We need 150 carriers a year for the inner magnets of a vacuum drive. Measure from the carrier's front end.

It slides on a 54.98 shaft and fills the 95 mm between two bearing inner rings (about 59 across at the smaller), which a nut clamps with 5 kN. Two opposite 3 mm slotted spring pins (3.4 across when free) stand out of the shaft at 3, to radius 30.3, and take 10 Nm. The shaft is relieved to 53.5 from 6 to 90, and that space must pump out.

A magnet ring of 57.1 bore and 35.4 length starts at 47.7. It has two opposite tabs on its front end, 3.95 wide and 2 long. A cup of 316L, 68.3 bore, covers 41.7 to 86.1; its 3 mm rear end has a 57.05 bore. Cup and carrier must close gas-tight round magnets and glue. A fixed wall of 70 bore surrounds it all. Expect 1e-10 mbar and 250 °C bakes; the magnet ring grows 0.08 less than 316L.

The can has to be welded tight, so the carrier is 316L like its cup: the seams then join equal steels that grow together. It is turned, then milled.

A 6 mm thick cheek of 68.25 closes the cup's open end. Under the magnet ring the tube is 57 outside, which keeps 0.1 of play for the bake. That leaves a wall of 1 mm, and the clamp force gives 5,000 / 173 mm² = 29 MPa there. Ahead of the cheek it is 58.5.

Two 3 mm slots, open at the front, are pushed over the spring pins and squeeze them, which leaves no play; each pin bears with 10 / 0.055 = 182 N. Two keyways in the cheek take the tabs. They stop 2 mm short of its front face, so the can stays closed, and their flat floors lie 56.7 apart, below the corners of the curved tabs. The slots reach the relieved part of the shaft, and two 5 mm holes at 35 help to pump it out.

The model, in OpenSCAD:

```openscad
// Carrier. Its front end lies at z = 22, and z runs toward its rear:
// take 22 off a z here to get the brief's place.

$fn = 180;

FIT = 0.05;  // slip fits; it comes off the inner piece
EASY = 0.03;  // G7 bore round the shaft
FLANGE_T = 17.4;
SHAFT_D = 55;
FRONT_BEARING_W = 9;
FRONT_BEARING_AT = 4;
REAR_BEARING_AT = 117;
PAIR_END_AT = FRONT_BEARING_AT + 2 * FRONT_BEARING_W;
MAGNET_L = 35;
NOSE_AT = FLANGE_T + 40;
THIMBLE_L = 60;
MAGNET_AT = NOSE_AT + THIMBLE_L / 2;
BORE = 48.5;
PIN_D = 3;
CARRIER_BORE = SHAFT_D + EASY;
CARRIER_D = 58.5;
CORE_D = 57;
SLEEVE_BORE = 68.3;
CHEEK_T = 6;
FLUX_L = MAGNET_L + 0.4;
FLUX_AT = MAGNET_AT - FLUX_L / 2;
KEY_W = 4;  // keyways for the magnet ring's two tabs
KEY_L = 2;
KEY_FLOOR_D = 56.7;  // the keyways' flat floors clear the corners of the curved tabs
FORK_END_AT = 31;  // forks and vents pump out the shaft's waist
VENT_AT = 57;
VENT_D = 5;

// A turned piece, from the (diameter, z) corners of its half section.
module turned(points) {
    rotate_extrude()
        polygon([for (p = points) [p[0] / 2, p[1]]]);
}

// A place on a radius, with its z axis pointing outward.
module radial(r, z, angle = 0) {
    rotate([0, 0, angle])
        translate([r, 0, z])
            rotate([0, 90, 0])
                children();
}

// Radial holes between two radii.
module cross_holes(d, r0, r1, z, angles) {
    for (a = angles)
        radial(r0, z, a)
            cylinder(d = d, h = r1 - r0);
}

// Even angles round the axis, starting at this part of a pitch.
function spaced(count, offset = 0) =
    [for (i = [0 : count - 1]) (i + offset) * 360 / count];

// Two opposite slots along the axis, between the centres of their round ends.
module keyways(width, floor_r, z0, z1) {
    for (a = spaced(2))
        radial(floor_r, (z0 + z1) / 2, a)
            linear_extrude(height = floor_r)
                hull()
                    for (side = [-1, 1])
                        translate([side * (z1 - z0) / 2, 0])
                            circle(d = width);
}

difference() {
    turned([
        [CARRIER_BORE, PAIR_END_AT],
        [CARRIER_D, PAIR_END_AT],
        [CARRIER_D, FLUX_AT - CHEEK_T],
        [SLEEVE_BORE - FIT, FLUX_AT - CHEEK_T],
        [SLEEVE_BORE - FIT, FLUX_AT],
        [CORE_D, FLUX_AT],
        [CORE_D, REAR_BEARING_AT],
        [CARRIER_BORE, REAR_BEARING_AT]
    ]);
    keyways(KEY_W, KEY_FLOOR_D / 2, FLUX_AT - KEY_L, FLUX_AT + KEY_W);
    keyways(PIN_D, BORE / 2, PAIR_END_AT, FORK_END_AT);
    cross_holes(VENT_D, BORE / 2, CARRIER_D, VENT_AT, spaced(2));
}
```
